The battery cap of a portable printer closes the circuit through a contact on its inner face, and that contact is your part.

Measure from the cap's axis. The cap's flat face is 17.7 mm in radius and has two 2 mm plastic pegs, 9 mm either side of the axis, whose ends are formed into heads after fitting. The first cell's nub bears on the middle with about 14 N. The cap goes in through slots in the case, 41.6 mm from end to end and at least 6.2 mm wide, then takes a quarter turn. In the last degrees one end of the contact rides over a sprung leaf, which covers radii from 18.0 to 23.4 mm, and stays pressed on it. The current reaches 2 A. Cells are changed by hand, indoors. Quantity: 50,000 a year.

A flat strip does everything here, because the leaf brings the spring. I make it 41 mm long, so that its end overlaps the leaf by 2.5 mm and still passes the slots with 0.3 mm to spare at each end. At 5.6 mm wide it has at least 0.3 mm on each side.

Half a millimetre of brass is ample for the current: from middle to end the resistance is 62 nΩ·m × 20.5 mm / 2.8 mm² = 0.45 mΩ, under 1 mV at 2 A. The cap backs the strip where the cell presses.

It is blanked in one stroke with two 2.1 mm holes for the pegs. The corners are rounded 0.8 mm and the blanks tumbled, so that no burr scrapes the leaf at each turn. Nickel plating keeps the contact faces from tarnishing.

The part in FreeCAD (millimetres):

```python
"""Cap contact."""

import FreeCAD as App
import Part
from FreeCAD import Vector

CAP_LUG = 20.5
CAP_LUG_WIDTH = 5.6

CAP_PEGS = [(-9, 0), (9, 0)]

strip = Part.makeBox(
    2 * CAP_LUG, CAP_LUG_WIDTH, 0.5, Vector(-CAP_LUG, -CAP_LUG_WIDTH / 2, 0)
)
upright = [
    e for e in strip.Edges
    if abs(e.Vertexes[0].Z - e.Vertexes[1].Z) > 0.1
]
strip = strip.makeFillet(0.8, upright)
for x, y in CAP_PEGS:
    strip = strip.cut(Part.makeCylinder(2.1 / 2, 0.5, Vector(x, y, 0)))

result = strip
Part.show(result)
```
